Our unmanned aircraft carries a lift rotor ahead of and behind the wing on each side. Design the tube that joins them under the wing, 48 a year. All places are y, aft from the aircraft's datum.

The tube runs from y = -468 to 858. Its outside is 60 mm, to suit saddles and fairings. Turned plugs, made to suit your bore, are bonded into both ends, each clocked by a 4 mm pin from above, 23 mm in from the tube's end.

The wing holds it by two vertical M8 bolts at y = -35 and 320, inside sleeves of 12 mm outside diameter that pass right through. Two connectors, 25 mm round, enter from above at y = 20 and 62. Power leads run inside. The tail hangs behind the rear rotor; in a 3.8 g gust, tail and rear motor bend the tube by some 400 N m at the rear bolt.

Rotor axes are at y = -685 and 1075, and each rotor can pull up with 440 N. At that pull the front rotor should rise by less than 10 mm.

Bending governs. At full pull the front rotor makes 440 N × 650 mm = 286 N m at its bolt, the rear one 440 × 755 = 332 N m.

I chose 7075-T6 tube with a 1.5 mm wall. The front rotor then rises about 9 mm at peak thrust, nearly half of it from the tube's bending between the bolts, taking its mount to be as stiff as the tube. A 1 mm wall would give 13 mm.

The weakest section is at the rear bolt, where two 12 mm holes leave a modulus of about 2,900 mm³. The gust's 400 N m makes some 140 MPa there before the holes' notch effect, of a yield of 503. At the two 25 mm connector holes in the top wall, about 300 N m from the rotors makes some 120 MPa. These holes leave 17 mm of wall between them.

The tube is sawn to 1,326 mm and drilled in one jig, so that bolts, connectors and clocking pins stay in line. The bolt holes are 12 mm through both walls, so the sleeves take the clamping force and the tube isn't crushed.

The model, in CadQuery:

```python
"""Lift boom."""

import cadquery as cq

BOOM_PLUG_Y = (20, 62)
BOOM_PLUG_D = 25
HARDPOINT_Y = (-35, 320)
BOOM_D = 60
BOOM_WALL = 1.5
FRONT_ROTOR_Y = -685
REAR_ROTOR_Y = 1075
YOKE_REACH = 215  # rotor axis to the outer face of the plug's flange
CLOCK_PIN = (4, 8)
CLOCK_PIN_AT = 25
PLUG_FLANGE = 2
SLEEVE_D = 12
BOOM_Y = (FRONT_ROTOR_Y + YOKE_REACH + PLUG_FLANGE, REAR_ROTOR_Y - YOKE_REACH - PLUG_FLANGE)

CLOCK_PIN_Y = [y + way * (CLOCK_PIN_AT - PLUG_FLANGE) for y, way in ((BOOM_Y[0], 1), (BOOM_Y[1], -1))]


def drills(ys, d, both=False):
    return (
        cq.Workplane("XY")
        .pushPoints([(0, y) for y in ys])
        .circle(d / 2)
        .extrude(BOOM_D, both=both)
    )


def make_lift_boom():
    return (
        cq.Workplane("ZX", origin=(0, BOOM_Y[0], 0))
        .circle(BOOM_D / 2)
        .circle(BOOM_D / 2 - BOOM_WALL)
        .extrude(BOOM_Y[1] - BOOM_Y[0])
        .cut(drills(HARDPOINT_Y, SLEEVE_D, both=True))
        .cut(drills(BOOM_PLUG_Y, BOOM_PLUG_D))
        .cut(drills(CLOCK_PIN_Y, CLOCK_PIN[0] + 0.1))
    )


result = make_lift_boom()
```
